Four batteries feed sixteen motors of a drone through one shared positive conductor that lies level inside the hub. About the hub's centre, the batteries come in at four M8 terminals on a 245 mm radius, 22.5° either side of +y and −y, with 288 A each; the motor fuses bolt on with M6 screws at (205, ±45) mm along each of eight directions 45° apart, starting at +x, and draw 72 A each, or 210 A for 10 s. Four M8 insulators carry the conductor at (±205, ±65) mm. The negative conductor fills an octagon 345 mm across its flats, which must stay clear by 15 mm. Twenty a year; damp air reaches it.

All sixteen fuses lie on the sides of one octagon, so the conductor is an octagonal ring, 25 mm wide about a 205 mm apothem. Its inner edge stays 20 mm outside the negative conductor. A closed ring also gives every motor two ways to the batteries if one drops out.

Each battery feeds a quarter of the ring, and with all four at work a steady 216 A at most leave it on one side. In 25 × 3 mm of copper that is 2.9 A/mm², and 4.4 A/mm² beside a fuse's hole, where 49 mm² remain. When the motors draw 210 A each, it is 630 A, or 12.9 A/mm² beside the hole; in 10 s that warms the copper there by about 10 K, which does no harm.

At four corners an ear 32 mm wide reaches out to the battery terminal, with a 9 mm hole for M8.

The fuse holes are 8.7 mm, for pressed-in M6 nuts, so each fuse is screwed down from above with no spanner below. The holes for the insulators' screws are 9 mm. The ring is flat, so a laser cuts it whole without joints that could heat up, and tin keeps the contact faces from tarnishing.

CAD program (build123d, mm):

```python
"""Plus busbar."""

from math import atan2, cos, degrees, hypot, radians, sin
from build123d import *

ARMS = 8
ARM_STEP = 360 / ARMS
CLEAR = {3: 3.4, 4: 4.5, 5: 5.5, 6: 6.6, 8: 9}
CLINCH = {5: (6.4, 8.7, 2), 6: (8.7, 11, 4)}  # clinch nuts: hole, body, height
BUS_T = 3
BUS_W = 25
PLUS_R = 205
MINUS_R = 160
PLUS_TAP_Y, MINUS_TAP_Y, PLUS_POST_Y, MINUS_POST_Y = 45, 25, 65, 47  # each motor has its own tap on each ring
BRANCH_SPAN = 40
FEED_ANGLES = (67.5, 112.5, 247.5, 292.5)
CONTACTOR_R = 290
CONTACTOR_SPAN = 90


def polar(r, angle):
    return r * cos(radians(angle)), r * sin(radians(angle))


def turned(x, y, angle):
    return polar(hypot(x, y), degrees(atan2(y, x)) + angle)


def all_round(corners, count=ARMS, first=0):
    return [(*turned(*c[:2], first + 360 * k / count), *c[2:]) for k in range(count) for c in corners]


PLUS_TAPS, MINUS_TAPS, FUSE_POSTS = (all_round([(r, y), (r, -y)]) for r, y in ((PLUS_R, PLUS_TAP_Y), (MINUS_R, MINUS_TAP_Y), (PLUS_R + BRANCH_SPAN, PLUS_TAP_Y)))
PLUS_POSTS, MINUS_POSTS = (all_round([(r, y), (r, -y)], 2) for r, y in ((PLUS_R, PLUS_POST_Y), (MINUS_R, MINUS_POST_Y)))


def holes(d, spots):
    with Locations(*spots):
        Circle(d / 2, mode=Mode.SUBTRACT)


apothem = PLUS_R
taps = PLUS_TAPS
spots = PLUS_POSTS + [polar(CONTACTOR_R - CONTACTOR_SPAN / 2, a) for a in FEED_ANGLES]
ears = FEED_ANGLES

with BuildPart() as part:
    with BuildSketch() as flat:
        RegularPolygon(apothem + BUS_W / 2, ARMS, major_radius=False, rotation=ARM_STEP / 2)
        for angle in ears:
            with Locations(Rot(0, 0, angle) * Pos(apothem, 0)):
                Rectangle(CONTACTOR_R - CONTACTOR_SPAN / 2 + 12 - apothem, 32, align=(Align.MIN, Align.CENTER))
        RegularPolygon(apothem - BUS_W / 2, ARMS, major_radius=False, rotation=ARM_STEP / 2, mode=Mode.SUBTRACT)
        fillet(flat.vertices(), 5)
        holes(CLINCH[6][0], taps)
        holes(CLEAR[8], spots)
    extrude(amount=BUS_T)

result = part.part
```
